- Job: closes the top of a small lockable drawer cabinet and forms the rail above its front opening.
- Datums: front face, centre plane and top face; heights run downwards.
- Side walls: inner faces 207 mm either side of centre. Back: 1 mm thick, inner face 255 mm behind the front.
- Front posts: flush with the front face, starting 36.4 mm down.
- Lock cylinder: M16, 13.5 mm across two upright flats, 191 mm right of centre and 17 mm down. Its nut, 19 mm across flats, tightens from behind.
- A lock bar moves up and down inside, from 23 mm behind the front.
- The cabinet hangs on two 6 mm pan-head wall screws, 384 mm apart and 12 mm down, which also pass through the back. They carry up to 1,050 N together downwards, and about 1,000 N outwards.
- Surroundings: vans and workshops, wet gloves, knocks.
- 2,000 a year.

The part has to tie three walls together, hold a lock and hang the cabinet. I make it a pan of 1 mm DC01, laser cut and press-braked, so it needs no die at 2,000 a year. It is spot welded in and then powder coated.

The front flange is 36 mm high, which leaves a 0.4 mm seam to the posts and room for the lock nut. Its lower edge turns back 16 mm for stiffness and stays clear of the lock bar. A 20 mm tab at each end ties the rail to the wall.

Side and back flanges are also 36 mm, a wide lap for welding. The back one doubles the sheet at the keyholes, 13 mm wide with a 7 mm slot: 525 N down on 6 mm × 2 mm is 44 MPa. The outward pull is to be tested.

The 16.4 mm lock hole has flats at 13.9 mm, which stop the cylinder turning.

The model, in FreeCAD:

```python
"""Top: a pan with the hole for the cylinder and the keyholes. Drawn upside down, with its top face on z = 0 and z running down the cabinet; turned over about the y axis, it has the lock on the right."""

import FreeCAD as App
import Part
from FreeCAD import Vector

WIDTH, HEIGHT, DEPTH = 416, 434, 256
SIDE = WIDTH / 2
SHEET = 1
RAIL = 36  # height of the front rail
RAIL_RETURN = 16
RAIL_TAB = 20  # folded back at each end of a front rail, and spot welded to the wall
PAN_FLANGE = RAIL  # spot-weld lap to the side walls and the back
RELIEF = 1.2  # slit at the end of a bend
FIXING_HOLE = 7
KEYHOLE_D, KEYHOLE_PITCH, KEYHOLE_Z = 13, 384, HEIGHT - 12  # through the back and the top's flange
LOCK_X, LOCK_Z = SIDE - 17, HEIGHT - 17
LOCK_D = 16
LOCK_FLAT = 13.5
LOCK_PLAY = 0.4

X, Y, Z = Vector(1, 0, 0), Vector(0, 1, 0), Vector(0, 0, 1)


def block(width, depth, height, y=0, z=0):
    """Centred on x, with its front at y and its underside at z."""
    return Part.makeBox(width, depth, height, Vector(-width / 2, y, z))


def rounded(solid, radius, axis):
    """Fillets the edges along the axis that lie on the front or the underside."""
    box = solid.BoundBox
    edges = []
    for edge in solid.Edges:
        along = abs(edge.tangentAt(edge.FirstParameter).dot(axis)) > 0.99
        centre = edge.CenterOfMass
        if along and (centre.y < box.YMin + 0.01 or centre.z < box.ZMin + 0.01):
            edges.append(edge)
    return solid.makeFillet(radius, edges)


def pan():
    """Lies between the walls. Its front flange is the front rail, which a tab ties to the wall at each end."""
    half, back = SIDE - SHEET, DEPTH - SHEET
    corner = 2 * SHEET + RELIEF / 2
    start = RAIL_TAB + 2 * RELIEF
    inner = 2 * (half - SHEET)

    # floor, with the front rail, its return and the back flange
    length = 2 * (half - corner)
    tray = rounded(block(length, back, RAIL), 2 * SHEET, X)
    tray = tray.cut(rounded(block(length, back - 2 * SHEET, RAIL - 2 * SHEET, SHEET, SHEET), SHEET, X))
    tray = tray.cut(block(length, back - SHEET - RAIL_RETURN, RAIL / 2, RAIL_RETURN, RAIL / 2))

    # front rail with its tabs
    height = RAIL - 2 * corner
    tabs = rounded(block(2 * half, RAIL_TAB, height, 0, corner), 2 * SHEET, Z)
    tabs = tabs.cut(rounded(block(inner, RAIL_TAB - SHEET, height, SHEET, corner), SHEET, Z))

    # floor with the side flanges
    depth = back - corner - start
    sides = rounded(block(2 * half, depth, PAN_FLANGE, start), 2 * SHEET, Y)
    sides = sides.cut(rounded(block(inner, depth, PAN_FLANGE - SHEET, start, SHEET), SHEET, Y))

    front = block(2 * half, start - RELIEF - corner, SHEET, corner)
    return tray.fuse(tabs).fuse(sides).fuse(front).removeSplitter()


lock_width = LOCK_FLAT + LOCK_PLAY
lock_hole = Part.makeCylinder(
    (LOCK_D + LOCK_PLAY) / 2, SHEET, Vector(-LOCK_X, 0, HEIGHT - LOCK_Z), Y
).common(
    Part.makeBox(
        lock_width, SHEET, 2 * LOCK_D,
        Vector(-LOCK_X - lock_width / 2, 0, HEIGHT - LOCK_Z - LOCK_D),
    )
)

result = pan().cut(lock_hole)

for x in (-KEYHOLE_PITCH / 2, KEYHOLE_PITCH / 2):
    bottom = Vector(x, DEPTH - 2 * SHEET, HEIGHT - KEYHOLE_Z)
    keyhole_end = Part.makeCylinder(FIXING_HOLE / 2, SHEET, bottom, Y)
    keyhole_slot = Part.makeBox(FIXING_HOLE, SHEET, KEYHOLE_D, bottom - X * (FIXING_HOLE / 2))
    keyhole_round = Part.makeCylinder(KEYHOLE_D / 2, SHEET, bottom + Z * KEYHOLE_D, Y)
    result = result.cut(keyhole_end).cut(keyhole_slot).cut(keyhole_round)

result = result.removeSplitter()
Part.show(result)
```
